A welding positioner's table tilts through 135 degrees on two half-round gear sectors, and this part is the toothed edge of each. It sits round a structural steel web of 355 mm outer radius, 38.1 mm thick. A hardened pinion of 17 teeth, module 5 and 20 degrees pressure angle, 57 mm wide, drives it at a centre distance of 422.5 mm. With the table flat, the pinion meets the sector 41.4 degrees from one end of the half circle, and it then works toward the other end. Each mesh carries up to 35 kN, slowly, in the open among dust and spatter. The shop can't grind teeth. Sixty a year are needed.

Centre distance and module give 152 teeth to the full circle, a pitch radius of 380 mm and a tip radius of 385 mm. A half ring is enough. After 135 degrees the pinion still stands 3.6 degrees from the end, one and a half teeth.

The rim is 50.8 mm thick plate, wider than the web but narrower than the pinion, so the whole face stays in mesh with 6 mm to spare. Tooth bending is about 35,000/(50.8 x 5 x 0.46) = 300 MPa. That load, with open running, calls for 42CrMo4 with hardened teeth. Only this 30 mm deep ring needs the alloy; below the tooth roots 18.7 mm remains.

The blank is flame-cut and welded warm to its web. The teeth are hobbed after that, so welding can't pull them out of true, and induction-hardened last. Heating only the teeth limits distortion, which matters because they can't be ground afterwards.

CAD program (FreeCAD, mm):

```python
"""Sector rim."""

import math

import FreeCAD as App
import Part
from FreeCAD import Vector

SLAB = 50.8
PRESSURE = math.radians(20)


def polar(radius, angle):
    return Vector(radius * math.cos(math.radians(angle)), radius * math.sin(math.radians(angle)), 0)


TILT_M = 5
SECTOR_TEETH = 152
BACKLASH = 0.3
SECTOR_R = TILT_M * (SECTOR_TEETH + 2) / 2
RIM_R = 355


def involute(radius, base):
    angle = math.acos(min(base / radius, 1))
    return math.tan(angle) - angle


def arc(radius, start, end):
    return Part.Arc(polar(radius, start), polar(radius, (start + end) / 2), polar(radius, end)).toShape()


def gear_edges(module, teeth):
    """Involute teeth of 20 degrees from 180 to 360 degrees, with half a tooth at each end."""
    pitch, play = module * teeth / 2, BACKLASH / 4
    base = pitch * math.cos(PRESSURE)
    tip, root = pitch + module, pitch - 1.25 * module
    radii = [root, (root + tip) / 2, tip]
    half = [math.degrees(math.pi / 2 / teeth - play / pitch + involute(pitch, base) - involute(r, base)) for r in radii]
    edges = []
    for k in range(teeth // 2 + 1):
        a = 180 + 360 * k / teeth
        if k > 0:
            edges.append(Part.Arc(*[polar(r, a - h) for r, h in zip(radii, half)]).toShape())
        edges.append(arc(tip, max(a - half[-1], 180), min(a + half[-1], 360)))
        if k < teeth // 2:
            flank = [polar(r, a + h) for r, h in zip(radii, half)]
            edges.append(Part.Arc(*flank[::-1]).toShape())
            edges.append(arc(root, a + half[0], a + 360 / teeth - half[0]))
    return edges


edges = gear_edges(TILT_M, SECTOR_TEETH)
edges.append(Part.LineSegment(polar(SECTOR_R, 360), polar(RIM_R, 360)).toShape())
edges.append(arc(RIM_R, 360, 180))
edges.append(Part.LineSegment(polar(RIM_R, 180), polar(SECTOR_R, 180)).toShape())
rim = Part.Face(Part.Wire(edges)).extrude(Vector(0, 0, SLAB))

result = rim
Part.show(result)
```
